- A pair of these holds the top edge of a range sensor's circuit board at the nose of a small robot, without screws.
- Datum: front face of the board, and top face of the lower deck, mm.
- The board is upright, 1.6 thick, with its upper edge at 18. Its lower edge already stands in a slot.
- An upper deck closes the space at 25 and is fitted last.
- Each keeper stands 18.5 from the centre line. The lower deck has a slot for it there, 3.4 wide and 6.2 long, centred 8 behind the datum.
- Two round sensor cans on the board's front reach up to 16. Chips on its back stop 16 from the centre line.
- Light knocks, and tugs on the sensor's lead.
- 600 a year, from sheet of 2.8 to 3.2.

The upper deck can do the clamping. A keeper that fills the full 25 mm between the decks is trapped once the top goes on, and needs no fastener of its own.

It is a flat profile laser cut from 3 mm acrylic and stood on edge. At that thickness it spans 17 to 20 mm from the centre line and misses the chips by 1 mm.

A tab 6 mm long and 3 mm deep drops into the lower deck's slot and fixes its position. The body backs the board, and a hook reaches over the upper edge and 1.8 mm down the front. That ends at 16.2 mm, just above the cans. The board has 0.2 mm of play in front and 0.1 mm above, so it slips in without being forced.

The body runs back to 13 mm behind the datum, which gives it a long foot against tipping when the lead is tugged. Small chamfers on the hook and tab help both to find their places.

CAD program (build123d, mm):

```python
"""Sensor keeper. Drawn as (behind the front face of the sensor's board, height above the floor); the lower deck's top face is at 33."""

from build123d import *

SHEET = 3
DECK_GAP = 25
SLOT_PLAY, LEAD_IN = 0.2, 0.4
PCB = 1.6
BELLY_Z = 30
DECK_Z = BELLY_Z + SHEET
TOP_Z = DECK_Z + DECK_GAP
SENSOR_H = 20
CAN_D = 16
SENSOR_Z = DECK_Z + CAN_D / 2
KEEPER_FRONT = 3
KEEPER_BACK = 13
KEEPER_HOOK = 1.8
KEEPER_TAB_AT, KEEPER_TAB = 8, 6

top = SENSOR_Z + SENSOR_H / 2
with BuildPart() as keeper:
    with BuildSketch() as flat:
        Polygon((PCB, DECK_Z), (KEEPER_BACK, DECK_Z), (KEEPER_BACK, TOP_Z), (-KEEPER_FRONT, TOP_Z), (-KEEPER_FRONT, top - KEEPER_HOOK),
                (-SLOT_PLAY, top - KEEPER_HOOK), (-SLOT_PLAY, top + SLOT_PLAY / 2), (PCB, top + SLOT_PLAY / 2), align=None)
        chamfer([v for v in flat.vertices() if abs(v.Y - top + KEEPER_HOOK) < 0.01], LEAD_IN)
        with Locations((KEEPER_TAB_AT, DECK_Z)):
            Rectangle(KEEPER_TAB, SHEET, align=(Align.CENTER, Align.MAX))
        chamfer(flat.vertices().group_by(Axis.Y)[0], LEAD_IN)
    extrude(amount=SHEET)

result = keeper.part
```
